Design the lever that carries one finger of a three-jaw air gripper. 1,800 a year, indoors; low mass.

Distances are from the pivot axis; "front" is toward the fingertip.
- Pivot: fixed pin, 4.04 mm, in a slot 13 wide. Swing: 8 degrees open to 2 past parallel.
- Piston: flat 8 mm pad, axis 23.8 behind; its face is 4.15 inward when open and moves 4.3 outward. 178 N at most.
- Centring slider: 2.5 mm steel bead, 18.5 inward, from 2.6 in front to 0.65 behind. Play at most 0.05.
- Return spring: 10 mm diameter, 18.5 inward, foot 13.3 behind, 23 to 37 N forward.
- Closed stop: flat floor, 6.3 behind.
- Other two jaws: alike, at 120 degrees round the gripper's axis, which lies 25.75 inward.
- Finger: M4 screws 14 and 26 in front, 4 mm dowel at 20; outer face 6.25 outward.
- Switch target: 2 mm shank in the tail end, 2 outward. One kind is offset, and needs a groove for its 4 mm wide key.
- Mishap: 10 N m, blocked up to 31 in front.

Low mass and 1,800 a year suit a moulding, here in PA6-GF30, which also runs directly on the steel pin. The flanks have 0.5 degrees of draft. Pivot hole and fork are finished in one set-up, for 0.06 mm of play on the pin and 0.03 mm on the bead.

- The tail ends in a crown of radius 6, which rolls on the flat pad through the whole swing.
- The arm's underside is angled to lie flat on the floor at 2 degrees past parallel.
- The spring's seat leans, so it is square to the spring when closed, at full load.
- Two pockets with a 1.5 mm rib core the tail; a solid boss stays round the pivot.
- The finger seat is 12.5 by 7.5 mm. Blocked at the tip, the first screw hole sees 323 N × 17 mm / 75 mm³ = 73 MPa, and about 120 at its edge. That exceeds the material's 110 unless a bolted finger bridges the hole.

The model, in FreeCAD:

```python
"""Jaw. The lever with its three limbs, finished. As moulded it has a narrower fork, smaller pivot and dowel holes, and no hole for the switch target.

The origin lies on the pivot axis, with X outward and Z toward the fingertip. BODY_H, PIVOT_Z, FLOOR_Z, PISTON_Z and SEAT_Z count from
the gripper's mounting face, and BODY_R, SHOULDER_R, PIVOT_R, SPRING_R, TAIL_FACE_R, TOE_APEX_R and TOE_END_R from its axis.
"""

import FreeCAD as App
import Part
from FreeCAD import Vector
from math import asin, cos, radians, sin, sqrt, tan

BODY_R, BODY_H = 32, 44
SECTOR = 60
LEAD_IN = 0.3
FLOOR_Z = 31.5
PISTON_Z = 14
SHOULDER_R = 8
OPEN_ANGLE = 8
OVER_ANGLE = 2  # closes this far past parallel
PIVOT_R = 25.75
PIVOT_Z = 37.8
HUB_BORE_D = 4.1  # runs on the pin with 0.06 of play
FINGER_T, FINGER_W, FINGER_L = 7.5, 12.5, 31
FINGER_ROOT_R, BLEND_R, BLEND_END = 2.5, 6, 10.5  # the root runs out into the finger seat in a long arc, clear of the screw head
HUB_W, TAIL_L = 12.8, 26.5
TAIL_LEAD_IN = 0.5
POCKET_REAR, POCKET_FRONT, POCKET_W, POCKET_CORNER_R, POCKET_RIB_W = -23.5, 9.8, 8, 2, 1.5
POCKET_DEPTH, BOSS_R, PAD_FRONT, PAD_DEPTH = 4.25, 4.25, -15.5, 2.3
WELL_L, WELL_DEPTH = 10, 5.5  # deepens the pockets at the root of the tail, near the middle of its thickness, where bending strains it least
LEDGE_DEPTH, LEDGE_GAP = 1, 4.6  # ledges just inside the pockets' mouths thicken the walls where the finger seat bends most
TONGUE_END, TONGUE_EDGE, TONGUE_DROP, TONGUE_ROOT = -20, -0.5, 0.2, -16.7
FORK_PLAY, FORK_ROOT = 0.03, -18.1  # the fork is milled to its bead; the centre of its round root
TAIL_ROOT_R = 3.5
CROWN_R, PISTON_ARM = 6, 24.3  # the crown on the tail rolls on the piston's pad
NECK_X, NECK_Z, NECK_RUN_OUT = -0.1, -19.5, -14  # clears the pad when the jaw is closed
ARM_CORE_X, ARM_CORE_L, ARM_CORE_W, ARM_CORE_TOP, CORE_CORNER_R = -9, 5, 6, 1.5, 2
TOE_APEX_R, TOE_END_R, TOE_T = 1.3, 1.9, 1.3  # pointed rear tongue
SEAT_Z, SEAT_D = 36.7, 10.8  # the spring's seat leans, so that it lies square to the spring when the jaw is closed
SPIGOT_D, SPIGOT_H, SPIGOT_TAPER = 7.6, 1, 20
DRAFT, ROOT_R = 0.5, 0.4  # draft and inside corners of the mouldings
FINGER_DOWEL_Z, FINGER_PITCH, FINGER_SCREW_D, FINGER_DOWEL_D = 20, 6, 4.5, 4
CAM_X = 2
CAM_HOLE_D = 2
CAM_HOLE_DEPTH = 5
CAM_SEAT_W, CAM_SEAT_DEPTH, CAM_SEAT_END = 4.2, 0.6, 4.3  # a groove that keeps the offset switch target from turning
PISTON_L = 12
PISTON_PAD_H = 1.6
BEAD_D = 2.5
SPRING_R = 7.25
SWING = OPEN_ANGLE + OVER_ANGLE
JAW_FACE = BODY_R - PIVOT_R
SLOPE = tan(radians(DRAFT))
TAIL_FACE_R = SHOULDER_R + PISTON_L + PISTON_PAD_H
CROWN_X = (TAIL_FACE_R + CROWN_R - PIVOT_R + PISTON_ARM * sin(radians(OPEN_ANGLE))) / cos(radians(OPEN_ANGLE))
FORK_GAP = BEAD_D + FORK_PLAY
OPEN_JAW = App.Placement(Vector(PIVOT_R, 0, PIVOT_Z), App.Rotation(Vector(0, 1, 0), OPEN_ANGLE))
CAM_SEAT = Vector(CAM_X, 0, CAM_SEAT_DEPTH - TAIL_L)


def on_jaw(r, z):
    """X and Z on the open jaw of the point that lies at radius r and height z in the housing."""
    point = OPEN_JAW.inverse().multVec(Vector(r, 0, z))
    return point.x, point.z


def point_length(d):
    """Length of a 118 degree drill point."""
    return d / 2 / tan(radians(59))


def prism(points, direction):
    """A polygon, extruded."""
    return Part.Face(Part.makePolygon(points + points[:1])).extrude(direction)


def rounded(left, right, bottom, top, r, square=False):
    """Outline of a rectangle on XY with round corners; the left ones can stay square."""
    d = r * (1 - sqrt(0.5))
    s = 0 if square else r
    edges = [
        Part.LineSegment(Vector(left + s, bottom, 0), Vector(right - r, bottom, 0)),
        Part.Arc(Vector(right - r, bottom, 0), Vector(right - d, bottom + d, 0), Vector(right, bottom + r, 0)),
        Part.LineSegment(Vector(right, bottom + r, 0), Vector(right, top - r, 0)),
        Part.Arc(Vector(right, top - r, 0), Vector(right - d, top - d, 0), Vector(right - r, top, 0)),
        Part.LineSegment(Vector(right - r, top, 0), Vector(left + s, top, 0)),
    ]
    if not square:
        edges.append(Part.Arc(Vector(left + r, top, 0), Vector(left + d, top - d, 0), Vector(left, top - r, 0)))
    edges.append(Part.LineSegment(Vector(left, top - s, 0), Vector(left, bottom + s, 0)))
    if not square:
        edges.append(Part.Arc(Vector(left, bottom + r, 0), Vector(left + d, bottom + d, 0), Vector(left + r, bottom, 0)))
    return Part.Wire([e.toShape() for e in edges])


def drafted(left, right, bottom, top, r, depth, taper, square=False):
    """A rounded block that reaches down from XY and narrows by the taper on each side."""
    t = depth * tan(radians(taper))
    end = rounded(left + t, right - t, bottom + t, top - t, r - t, square)
    end.translate(Vector(0, 0, -depth))
    return Part.makeLoft([rounded(left, right, bottom, top, r, square), end], True, True)


def behind_face(shape, depth=0):
    """Moves a shape from under XY to behind the jaw's outer face, with its X along Y and its Y along Z."""
    place = App.Placement(Vector(JAW_FACE - depth, 0, 0), App.Rotation(Vector(1, 1, 1), 120))
    return shape.transformed(place.toMatrix())


def pocket(left, right, bottom, top, depth):
    """A drafted pocket beside the rib, with a round edge along its floor."""
    block = drafted(left, right, bottom, top, POCKET_CORNER_R, depth, 2 * DRAFT, square=True)
    floor = [e for e in block.Edges if e.CenterOfMass.z < -depth + 0.01]
    return behind_face(block.makeFillet(ROOT_R, floor))


def drill(position, direction, d, depth, mouth, pointed=False):
    """A hole that starts at the position, with a 45 degree lead-in and the drill's point."""
    tip = depth + point_length(d) * pointed
    points = [Vector(0, 0, 0), Vector(0, 0, tip), Vector(d / 2, 0, depth), Vector(d / 2, 0, mouth), Vector(d / 2 + mouth, 0, 0)]
    hole = Part.Face(Part.makePolygon(points + points[:1])).revolve(Vector(0, 0, 0), Vector(0, 0, 1), 360)
    return hole.transformed(App.Placement(position, App.Rotation(Vector(0, 0, 1), direction)).toMatrix())


def spring_room():
    """The room under a jaw's arm in which the return spring stands."""
    seat = OPEN_JAW.inverse() * App.Placement(Vector(SPRING_R, 0, SEAT_Z), App.Rotation(Vector(0, 1, 0), SWING))
    room = Part.makeCylinder(SEAT_D / 2, 2 * TAIL_L, Vector(seat.Base.x, 0, -2 * TAIL_L))
    room = room.fuse(Part.makeBox(SEAT_D, HUB_W + 2, 2 * TAIL_L, Vector(TONGUE_ROOT - SEAT_D, -HUB_W / 2 - 1, -2 * TAIL_L)))
    below = Part.makeBox(2 * TAIL_L, 2 * TAIL_L, 2 * TAIL_L, Vector(-TAIL_L, -TAIL_L, -2 * TAIL_L))
    spigot_end_r = SPIGOT_D / 2 - SPIGOT_H * tan(radians(SPIGOT_TAPER))
    below = below.cut(Part.makeCone(spigot_end_r, SPIGOT_D / 2, SPIGOT_H, Vector(0, 0, -SPIGOT_H)))
    return room.removeSplitter().common(below.transformed(seat.toMatrix()))


def arm_core():
    """The hollow in the underside of a jaw's arm, between the spring seat and the hub."""
    core = drafted(-ARM_CORE_L / 2, ARM_CORE_L / 2, -ARM_CORE_W / 2, ARM_CORE_W / 2, CORE_CORNER_R, TAIL_L / 2, -2 * DRAFT)
    core = core.makeFillet(CORE_CORNER_R / 2, [e for e in core.Edges if e.CenterOfMass.z > -0.01])
    return core.translated(Vector(ARM_CORE_X, 0, ARM_CORE_TOP))


inner, lean = JAW_FACE - FINGER_T, tan(radians(OPEN_ANGLE))
front_x, front_z = on_jaw(PIVOT_R, BODY_H)
tail_x, tail_z = on_jaw(TAIL_FACE_R, PISTON_Z)
toe_x, toe_z = on_jaw(TOE_END_R, SEAT_Z + (SPRING_R - TOE_END_R) * tan(radians(SWING)) + TOE_T)
toe_apex_x = on_jaw(TOE_APEX_R, SEAT_Z)[0]


def arm_front(x):
    return x, front_z + (x - front_x) * lean


def tail_face(z):
    return tail_x + (tail_z - z) * lean, z


def half_width(width, x):
    return width / 2 - (JAW_FACE - x) * SLOPE


def underside(x):
    """Lies flat on the floor of the slot when the jaw is closed: this is the closed stop."""
    return x, (FLOOR_Z - PIVOT_Z) / cos(radians(OVER_ANGLE)) - x * tan(radians(OVER_ANGLE))


def beside(x, z):
    """A point of a side outline, clear of the jaw's flank."""
    return Vector(x, -HUB_W, z)


finger_root = arm_front(inner)
blend_foot = arm_front(inner - BLEND_R + sqrt(BLEND_R**2 - (BLEND_END - finger_root[1]) ** 2))
tail_root = underside(tail_face(FLOOR_Z - PIVOT_Z)[0])
tail_end_z = -TAIL_L + FINGER_T * SLOPE
crown_front = (NECK_X, sqrt(CROWN_R**2 - (CROWN_X - NECK_X) ** 2) - PISTON_ARM)
crown_rear = (CROWN_X - sqrt(CROWN_R**2 - (tail_end_z + PISTON_ARM) ** 2), tail_end_z)

# Side outline: finger seat, arm, and tail with its crown
blend_x, blend_z = inner - blend_foot[0], BLEND_END - blend_foot[1]
arc_r = (blend_x**2 + blend_z**2) / (2 * blend_x)  # leaves the finger seat tangentially
half_turn = asin(blend_z / arc_r) / 2
blend_middle = (inner - arc_r + arc_r * cos(half_turn), BLEND_END - arc_r * sin(half_turn))
finger_line = Part.makePolygon([beside(*p) for p in (
    crown_rear, (JAW_FACE, -TAIL_L), (JAW_FACE, FINGER_L), (inner, FINGER_L - FINGER_T * SLOPE), (inner, BLEND_END))])
blend = Part.Arc(beside(inner, BLEND_END), beside(*blend_middle), beside(*blend_foot)).toShape()
arm_line = Part.makePolygon([beside(*p) for p in (
    blend_foot, arm_front(TONGUE_ROOT), (TONGUE_END, arm_front(TONGUE_END)[1] - TONGUE_DROP), (TONGUE_END, -FORK_GAP / 2), (toe_x, toe_z),
    underside(toe_x), tail_root, tail_face(NECK_RUN_OUT), (NECK_X, NECK_Z), crown_front)])
crown = Part.Arc(beside(*crown_front), beside(CROWN_X - CROWN_R, -PISTON_ARM), beside(*crown_rear)).toShape()
side = Part.Wire(finger_line.Edges + [blend] + arm_line.Edges + [crown])
jaw = Part.Face(side).extrude(Vector(0, 2 * HUB_W, 0))
for (x, z), r in ((blend_foot, FINGER_ROOT_R), (tail_root, TAIL_ROOT_R)):
    jaw = jaw.makeFillet(r, [e for e in jaw.Edges if e.CenterOfMass.distanceToPoint(Vector(x, 0, z)) < 0.01])

# Drafted flanks, with the pointed toe; the finger seat is a little narrower than the hub
toe_flank_x = toe_apex_x + half_width(HUB_W, toe_apex_x) / tan(radians(SECTOR))
toe_flank_y = half_width(HUB_W, toe_flank_x)
jaw = jaw.common(prism([
    Vector(JAW_FACE, -HUB_W / 2, -TAIL_L), Vector(JAW_FACE, HUB_W / 2, -TAIL_L), Vector(toe_flank_x, toe_flank_y, -TAIL_L),
    Vector(toe_apex_x, 0, -TAIL_L), Vector(toe_flank_x, -toe_flank_y, -TAIL_L)], Vector(0, 0, TAIL_L + FINGER_L)))
finger_y = half_width(FINGER_W, -JAW_FACE)
finger = prism([
    Vector(JAW_FACE, -FINGER_W / 2, finger_root[1]), Vector(JAW_FACE, FINGER_W / 2, finger_root[1]),
    Vector(-JAW_FACE, finger_y, finger_root[1]), Vector(-JAW_FACE, -finger_y, finger_root[1])], Vector(0, 0, FINGER_L))
jaw = jaw.cut(Part.makeBox(2 * JAW_FACE, 2 * HUB_W, FINGER_L, Vector(-JAW_FACE, -HUB_W, finger_root[1])).cut(finger))

# Lead-in at the end of the tail, which enters the slot first
for y in (-HUB_W / 2, HUB_W / 2):
    jaw = jaw.cut(prism([
        Vector(JAW_FACE, y + TAIL_LEAD_IN, -TAIL_L), Vector(JAW_FACE, y, -TAIL_L + TAIL_LEAD_IN),
        Vector(JAW_FACE, y - TAIL_LEAD_IN, -TAIL_L), Vector(JAW_FACE, y, -TAIL_L - TAIL_LEAD_IN)], Vector(-2 * FINGER_T, 0, 0)))

# Fork for the centring slider's bead; the front tongue takes half the width
fork_r = FORK_GAP / 2
fork_line = Part.makePolygon([beside(*p) for p in (
    (FORK_ROOT, -fork_r), (TONGUE_END - LEAD_IN, -fork_r), (TONGUE_END - LEAD_IN, fork_r + 2 * LEAD_IN),
    (TONGUE_END + LEAD_IN, fork_r), (FORK_ROOT, fork_r))])
fork_root = Part.Arc(beside(FORK_ROOT, fork_r), beside(FORK_ROOT + fork_r, 0), beside(FORK_ROOT, -fork_r)).toShape()
jaw = jaw.cut(Part.Face(Part.Wire(fork_line.Edges + [fork_root])).extrude(Vector(0, 2 * HUB_W, 0)))
tongue_side = rounded(TONGUE_ROOT - FINGER_T, TONGUE_ROOT, TONGUE_EDGE, TONGUE_EDGE + HUB_W, ROOT_R)
jaw = jaw.cut(Part.Face(tongue_side).extrude(Vector(0, 0, FINGER_T)))
jaw = jaw.cut(spring_room()).cut(arm_core())

# Two pockets with a rib between them, a boss round the pivot, a pad behind the piston and ledges at the root of the finger seat
hollow = pocket(POCKET_RIB_W / 2, POCKET_W / 2, POCKET_REAR, POCKET_FRONT, POCKET_DEPTH)
hollow = hollow.fuse(pocket(POCKET_RIB_W / 2 + ROOT_R, POCKET_W / 2 - ROOT_R, -WELL_L, 0, WELL_DEPTH)).removeSplitter()
hollow = hollow.cut(Part.makeCylinder(BOSS_R, HUB_W, Vector(0, -HUB_W / 2, 0), Vector(0, 1, 0)))
hollow = hollow.cut(Part.makeBox(FINGER_T, HUB_W, TAIL_L, Vector(JAW_FACE - PAD_DEPTH - FINGER_T, -HUB_W / 2, PAD_FRONT - TAIL_L)))
ledge = drafted(LEDGE_GAP / 2, LEDGE_GAP / 2 + HUB_W, BOSS_R / 2, BOSS_R / 2 + FINGER_L, POCKET_CORNER_R, POCKET_DEPTH, -2 * DRAFT)
hollow = hollow.cut(behind_face(ledge, LEDGE_DEPTH))
jaw = jaw.cut(hollow).cut(hollow.mirror(Vector(0, 0, 0), Vector(0, 1, 0)))

# Finger holes, pivot, and the groove and hole for a switch target
for z, d in ((FINGER_DOWEL_Z - FINGER_PITCH, FINGER_SCREW_D), (FINGER_DOWEL_Z, FINGER_DOWEL_D), (FINGER_DOWEL_Z + FINGER_PITCH, FINGER_SCREW_D)):
    jaw = jaw.cut(Part.makeCylinder(d / 2, FINGER_T, Vector(JAW_FACE, 0, z), Vector(-1, 0, 0)))
jaw = jaw.cut(drill(Vector(0, HUB_W / 2, 0), Vector(0, -1, 0), HUB_BORE_D, HUB_W, LEAD_IN))
jaw = jaw.cut(Part.makeBox(FINGER_T, CAM_SEAT_W, 2 * CAM_SEAT_DEPTH, Vector(CAM_SEAT_END - FINGER_T, -CAM_SEAT_W / 2, -TAIL_L - CAM_SEAT_DEPTH)))
jaw = jaw.cut(drill(CAM_SEAT, Vector(0, 0, 1), CAM_HOLE_D, CAM_HOLE_DEPTH, LEAD_IN, pointed=True))

result = jaw.removeSplitter()
Part.show(result)
```
